Two 31 kg batteries stand on the 6 mm S355 floor of a battery-driven lifting machine and must not slide when it brakes or bumps over a threshold. Each is 175 mm long, 330 mm wide and 220 mm high. Measured back from the floor's front edge, their centres lie at 98 and 287 mm, both on the machine's middle line. A clamp across their tops is pulled down by two M8 rods, which pass through the floor 192.5 mm back and 110 mm to each side. A cross rib stands at 385 mm, and the chassis sides are 184 mm from the middle. Batteries are lowered in from above. One set per machine, 150 machines a year.

The clamp already holds the batteries down, so this part only has to stop them sliding. A flat frame welded to the floor is enough, and 6 mm of height gives a firm edge without making the batteries harder to lift in.

It is laser-cut from 6 mm S355, the same plate as the floor. The outside measures 383 × 351 mm, which leaves 1 mm to the rib and 8.5 mm to each chassis side for the weld. Each pocket is 176 × 331 mm, half a millimetre larger than the battery all round.

A full bar between the pockets would lie in the way of the two clamp rods. I cut it away in the middle and keep two tongues, 13 mm wide and 25 mm long, at the sides. They keep the batteries apart, and the rods pass inside them.

The part in CadQuery (millimetres):

```python
"""Battery tray. x points to the rear, and the floor's front edge is at x = 220; z = 0 is the floor's top."""

import cadquery as cq

WALL = 6
BODY_X = 220
RIB_X = (605, 790)
BATTERY = (175, 330, 220)
BATTERY_X = (318, 507)


def patch(x0, x1, y0, y1, r=0):
    plate = cq.Workplane("XY").center((x0 + x1) / 2, (y0 + y1) / 2).rect(x1 - x0, y1 - y0).extrude(WALL)
    return plate.edges("|Z").fillet(r) if r else plate


length, half = BATTERY[0] / 2 + 0.5, BATTERY[1] / 2 + 0.5
tray = patch(BODY_X + 1, RIB_X[0] - 1, -half - 10, half + 10, 4)
for x in BATTERY_X:
    tray = tray.cut(patch(x - length, x + length, -half, half, 4))
tray = tray.cut(patch(*BATTERY_X, 25 - half, half - 25))

result = tray
```
